When a hole must end at a set depth, the head of a small drilling machine comes down on a stop that the user has slid along the column and locked. The column's 60° dovetail is 72 mm wide at its front face, before its sharp edges are cut back by 1 mm each, and 12.5 mm high, between flats that reach 50 mm either side of the middle; a rack 18 mm wide stands 8 mm proud of the front face, and the stop may stand out at most 25 mm from it. On the right an M6 locking screw, centred on the dovetail's height, presses a loose gib, 5 mm thick along the screw and 4.3 mm square to its faces, on the flank, normally with 2.5 kN and at a hard pull with 5.6 kN; the stop must hold 800 N downward, and 3,000 are needed a year.

Friction has to carry the load. With 2.5 kN on the screw, both flanks and the flats together press with about 8.7 kN, and at a coefficient of 0.1 that holds roughly 870 N against the 800 N asked. It deserves a test with oily ways.

The body wraps round the dovetail and is 22 mm high. A slot clears the rack by 0.5 mm in front and 2.5 mm at each side. The front is bowed, which leaves more metal ahead of the slot, and it stands out 18 mm.

Where the slot's corner radii begin, the bridge is still only 9.1 mm thick. There 2.5 kN × 19 mm over 22 × 9.1²/6 = 304 mm³ gives about 156 MPa in bending alone, and a hard pull more than doubles it. Mild steel would yield, so I mill the stop from quenched and tempered 42CrMo4. Holes of 4 mm round out the inner corners of the dovetail groove. The rack slot's two corners, just where the bridge is most stressed, have a radius of 2 mm, which still clears the rack. At a hard pull bending and tension come to about 380 MPa there, and a sharp corner would at least double that, past the steel's yield of some 650 MPa, so that repeated hard pulls could start a crack. The radius adds only about half, which makes 570 MPa.

The model, in OpenSCAD:

```openscad
// Depth stop. x = 0 is the dovetail's middle, y = 170 its front face, with the front toward -y, and z = 0 the stop's underside.

$fn = 96;
EPS = 0.01;

FLANK = tan(30);
WAY_PLAY = 0.02;
WAY_RELIEF = 0.5;
WAY_LAND = 1;
GIB_T = 5;
GIB_SCREW = 6;
HEAD_GIB_SCREW_L = 20;
THROAT = 170;
COLUMN_FLAT = 182.5;
COLUMN_HALF = 50;
Z_WAY_HALF = 36;
Z_WAY_H = COLUMN_FLAT - THROAT;
Z_GIB_Y = THROAT + Z_WAY_H / 2;
RACK_W = 18;
RACK_Y = 162;
STOP_H = 22;
STOP_Y = 163;
STOP_BULGE = 11;
STOP_RELIEF_D = 4;

Z_GIB_X = Z_WAY_HALF - FLANK * Z_WAY_H / 2 + WAY_PLAY;
RACK_ROOM_HALF = RACK_W / 2 + 2.5;
RACK_ROOM_Y = RACK_Y - 0.5;
RACK_ROOM_R = 2;  // at the bridge's most stressed corners

// Half widths of the groove at its lips and at its floor.
LIP = Z_WAY_HALF - FLANK * Z_WAY_H + WAY_PLAY + WAY_LAND;
WIDE = Z_WAY_HALF + FLANK * WAY_RELIEF + WAY_PLAY;
GIB_ROOM = GIB_T + 0.5;
FLOOR_Y = THROAT - WAY_RELIEF;


// The groove for the dovetail, wider on the side of the gib; its lips end in a land.
module dovetail_room() {
    land_y = COLUMN_FLAT - WAY_LAND / FLANK;
    polygon([
        [-LIP, COLUMN_FLAT + EPS],
        [-LIP, land_y],
        [-WIDE, FLOOR_Y],
        [WIDE + GIB_ROOM, FLOOR_Y],
        [LIP + GIB_ROOM, land_y],
        [LIP + GIB_ROOM, COLUMN_FLAT + EPS]
    ]);
}

module stop_reliefs() {
    for (x = [-WIDE + 1, WIDE + GIB_ROOM - 1])
        translate([x, FLOOR_Y + 0.3])
            circle(d = STOP_RELIEF_D);
}

module rack_room() {
    hull() {
        for (side = [-1, 1])
            translate([side * (RACK_ROOM_HALF - RACK_ROOM_R), RACK_ROOM_Y + RACK_ROOM_R])
                circle(r = RACK_ROOM_R);
        translate([-RACK_ROOM_HALF, RACK_ROOM_Y + RACK_ROOM_R])
            square([2 * RACK_ROOM_HALF, THROAT - RACK_ROOM_Y - RACK_ROOM_R]);
    }
}

module stop_plan() {
    r = (pow(COLUMN_HALF, 2) + pow(STOP_BULGE, 2)) / (2 * STOP_BULGE);
    half_angle = asin(COLUMN_HALF / r);
    steps = 64;
    polygon(concat(
        [[-COLUMN_HALF, STOP_Y]],
        [for (i = [1 : steps - 1])
            let (a = half_angle * (2 * i / steps - 1))
            [r * sin(a), STOP_Y - STOP_BULGE + r * (1 - cos(a))]],
        [[COLUMN_HALF, STOP_Y], [COLUMN_HALF, COLUMN_FLAT], [-COLUMN_HALF, COLUMN_FLAT]]
    ));
}

difference() {
    linear_extrude(height = STOP_H)
        difference() {
            stop_plan();
            dovetail_room();
            rack_room();
            stop_reliefs();
        }
    translate([Z_GIB_X, Z_GIB_Y, STOP_H / 2])
        rotate([0, 90, 0])
            cylinder(d = GIB_SCREW, h = HEAD_GIB_SCREW_L);
}
```
